- Centre piece of the mount that hangs a gimbal under a drone. The whole weight passes through it.
- Datum: the mount's centre.
- Four arms, 13 mm wide, lie on the diagonals against its upper face in flight. Each takes M3 screws at 31 and 41 mm from centre.
- Quick-release plate, 31 × 27.6 mm, on the opposite face, with M3 threads on 19 × 16 mm.
- Three wires of 0.7 mm pass through the centre.
- Plates in the same plane begin 60 mm from centre.
- Load: 2.15 kg at 3 g, shared by the arms, whose supports lie 84.9 mm out.
- Open air, dry. 20 a year.

Each arm brings 2.15 × 29.4 / 4 = 15.8 N at 84.9 mm. At the inner arm screw the cross carries all of that bending alone: 15.8 × 53.9 = 852 N mm. A bar 14 wide and 3 thick, less its 3.2 hole, has 16.2 mm³ there, so the stress is 53 MPa, well under 6061-T6's yield of about 240.

The piece is flat, so it is routed from 3 mm sheet, with all holes in the same setting, and then anodised.

Two bars, 92 mm long over their ends, cross at right angles. They end 46 mm from centre, 5 beyond the outer screws and clear of the neighbouring plates. Radii of 22 mm fill the inner corners and widen the metal toward the centre, where the moment grows and the four quick-release screws sit. A 6 mm hole in the middle passes the wires.

CAD program (build123d, mm):

```python
"""Mount cross."""

import math
from build123d import *

CLEAR = {2: 2.2, 2.5: 2.7, 3: 3.2}
DIAGONALS = (45, 135, 225, 315)
MOUNT_T = 3
CROSS_R, CROSS_W, CROSS_BLEND, CROSS_SCREWS, CROSS_HOLE = 46, 14, 22, (31, 41), 6
SHOE_HOLES = (19, 16)


def polar(r, angle):
    return r * math.cos(math.radians(angle)), r * math.sin(math.radians(angle))


def grid_of(width, length):
    return [(x * width / 2, y * length / 2) for x in (-1, 1) for y in (-1, 1)]


CROSS_HOLES = [polar(r, a) for a in DIAGONALS for r in CROSS_SCREWS]

with BuildPart() as part:
    with BuildSketch() as sketch:
        for angle in DIAGONALS[:2]:
            RectangleRounded(2 * CROSS_R, CROSS_W, 3, rotation=angle)
        fillet(sketch.vertices().sort_by_distance((0, 0, 0))[:4], CROSS_BLEND)
        with Locations(*CROSS_HOLES, *grid_of(*SHOE_HOLES)):
            Circle(CLEAR[3] / 2, mode=Mode.SUBTRACT)
        Circle(CROSS_HOLE / 2, mode=Mode.SUBTRACT)
    extrude(amount=MOUNT_T)

result = part.part
```
